This is the moving wall of a small air pump in a handheld pipette controller. Heights run from the bracket's clamping face toward the pump chamber.
- Outer edge: clamped between the bracket and a pocket in the chamber plate, 18.1 mm across and 1.2 mm deep. Bracket and chamber are both open to 14.5 mm at the clamp. The joint must be airtight with no other seal.
- Centre: a rod with a 6.5 mm face and a 3.6 mm spigot, 1.2 mm long. A 6 mm washer is screwed down onto the spigot. This joint is airtight too.
- Motion: the rod's face goes from -1.5 to +0.1 and rocks slightly, 5000 times a minute, three hours a day.
- Pressure: 20 kPa either way, air only.
- The motor is small, so bending must take little force.
- 5 to 40 °C.
- 30,000 a year.

At 5000 strokes a minute, three hours make 900,000 bends a day. The part is therefore silicone, with a thin web that bends without being stretched. Its life is still to be tested.

Hub and rim are 1.5 mm thick in 1.2 mm seats. That 20% squeeze makes both airtight without further seals. The rim is 17.5 mm across, which leaves 0.3 mm a side in the pocket for the rubber to spread.

The web is 0.6 mm thick and spans from 6.5 to 14.5 mm. It leaves the hub at its chamber side and the rim at its bracket side. So it slopes 0.9 mm one way and 0.7 mm the other over the stroke, instead of 1.5 mm one way. It is moulded in the steeper position, where its slant is longest, so the stroke never pulls it beyond its moulded length.

The mould parts at the edge of the rim, away from the clamped faces.

The model, in build123d:

```python
"""Diaphragm, with the rod at its lowest. z counts from the axis of the pump's shaft, so the bracket's clamping face is at z = 12.2 (CHAMBER_Z).
Hub and rim are drawn unsqueezed; the thin web between them takes 0.7 N over the stroke"""

from build123d import *

ADD = Mode.ADD
THROW = 0.8
ROD_L = 11.5
ROD_HEAD = 6.5
ROD_SPIGOT = 3.6
CHAMBER_D, DIAPHRAGM_D, DIAPHRAGM_T, DIAPHRAGM_SEAT, WEB_T = 14.5, 17.5, 1.5, 1.2, 0.6
CHAMBER_Z = 12.2
ROD_FACE = ROD_L - THROW


def turned(profile, place=Location(), mode=ADD):
    """Revolves (diameter, height) points about the z axis of a place."""
    with BuildPart() as part:
        with BuildSketch(Plane.XZ):
            Polygon(*[(d / 2, z) for d, z in profile], align=None)
        revolve(axis=Axis.Z)
    add(place * part.part, mode=mode)


squeeze = (DIAPHRAGM_T - DIAPHRAGM_SEAT) / 2
hub, rim, web = ROD_FACE - squeeze, CHAMBER_Z - squeeze, ROD_FACE + DIAPHRAGM_SEAT
with BuildPart() as diaphragm:
    turned([(ROD_SPIGOT, hub), (ROD_HEAD, hub), (ROD_HEAD, web - WEB_T), (CHAMBER_D, CHAMBER_Z), (CHAMBER_D, rim), (DIAPHRAGM_D, rim),
            (DIAPHRAGM_D, rim + DIAPHRAGM_T), (CHAMBER_D, rim + DIAPHRAGM_T), (CHAMBER_D, CHAMBER_Z + WEB_T), (ROD_HEAD, web),
            (ROD_HEAD, hub + DIAPHRAGM_T), (ROD_SPIGOT, hub + DIAPHRAGM_T)])

result = diaphragm.part
```
